The rising stage of a forklift's two-stage mast has an upright on each side. This is the left one. Heights are from its foot.

- The fork carriage runs in it on two rollers, 70.1 mm in diameter and 28 mm wide, 330 mm apart. The lower one starts at 35 mm, and they travel 1,492 mm up to the stop.
- A roller presses with 16.6 kN to the front or rear, about 17 mm from the track's bottom.
- A 12 mm stop plate closes the track above the upper roller, with 1 mm to spare.
- The upright's own foot roller sits outside, on a 25 mm spigot, 35 mm up and 18.45 mm behind the middle.
- Greatest bending moment, fore and aft: 6.1 kNm.
- Two 30 x 15 mm bars are welded along its outer side, in line with the flanges; the rear one starts 80 mm up, clear of the foot roller. The fixed stage's top roller runs between them.
- Cross-members are welded to it. Service at -25 °C; 200 a year.

A roller that is pressed both ways needs a track with two flanges, so I use rolled mast channel, 101 x 45 mm and 15 mm thick, open toward the carriage. Its 71 mm inner width leaves the rollers 0.9 mm of play.

In bending, the channel's modulus is about 58,800 mm³, so 6.1 kNm gives 104 MPa. Under a roller, 16.6 kN acts 17 mm from the web. Even if only 34 mm of flange length helps, that is 221 MPa, still below the yield of S355.

The length adds up from the foot: 35 to the lower roller, 330 to the upper, 1,492 of travel, 35 of roller radius, 1 to spare and 12 for the stop make 1,905 mm. The only other feature is the 25 mm hole through the web for the foot roller's spigot. Rolled section needs just sawing and drilling before it is welded and painted.

The model, in build123d:

```python
"""Left channel, standing on its foot at z = 0. It is drawn turned half round: +X is the truck's rear, and the track opens toward +Y."""

import functools
from build123d import *

MAST_FOOT = 45
MAST_TOP = 1950
RAIL_D = 101
RAIL_W = 45
RAIL_T = 15
INNER_X = -27
OUTER_X = -45
FOOT_ROLLER_Z = 80
ROLLER = (30, 70.1, 28)
RIDE = (RAIL_D - 2 * RAIL_T - ROLLER[1]) / 2  # each roller rides on the flange that the load presses it to
UP = (0, 0, 1)
FORE = (1, 0, 0)
RIGHT = (0, -1, 0)
ON_BASE = (Align.CENTER, Align.CENTER, Align.MIN)
S355 = "structural steel S355"
DARK = "#26282d paint"
PIECES = {}


def piece(**entry):
    def listed(make):
        make = functools.cache(make)
        make.title = make.__name__[5:].replace("_", " ").capitalize()
        PIECES[make.title] = entry if "bought" in entry else {"folder": make.__name__[5:], **entry}
        return make
    return listed


def made(material, finish, **words):
    return piece(material=material, finish=finish, **words)


def at(x=0, y=0, z=0, way=UP, turn=0):
    """A place whose z points this way; on upright faces its y points up."""
    across = FORE if abs(way[2]) == 1 else (-way[1], way[0], 0)
    return Location(Plane((x, y, z), x_dir=across, z_dir=way)) * Rot(0, 0, turn)


def outline(*points):
    """A sketch through (x, y) or (x, y, radius)."""
    with BuildSketch() as sketch:
        Polygon(*[p[:2] for p in points], align=None)
        for x, y, r in (p for p in points if len(p) == 3):
            fillet(sketch.vertices().sort_by_distance((x, y, 0))[0], r)
    return sketch.sketch


def mirrored(*points):
    return [*points, *[(-p[0], *p[1:]) for p in points[::-1]]]


def channel(w, h, t):
    return outline(*mirrored((w / 2, 0), (w / 2, h), (w / 2 - t, h), (w / 2 - t, t)))


def boss(d, z0, z1, spots=((0, 0),), place=Location(), mode=Mode.ADD):
    with Locations(*[place * Pos(*spot, z0) for spot in spots]):
        Cylinder(d / 2, z1 - z0, align=ON_BASE, mode=mode)


def holes(d, spots=((0, 0),), place=Location(), reach=700):
    boss(d, -reach, reach, spots, place, Mode.SUBTRACT)


def inner_channel(side):
    with BuildPart() as part:
        extrude(channel(RAIL_D, RAIL_W, RAIL_T), MAST_TOP - MAST_FOOT, dir=UP)
        holes(25, [(side * (INNER_X - OUTER_X + RIDE), FOOT_ROLLER_Z - MAST_FOOT)], at(way=RIGHT))
    return part.part


@made(S355, DARK)
def make_left_channel():
    return inner_channel(1)


result = make_left_channel()
```
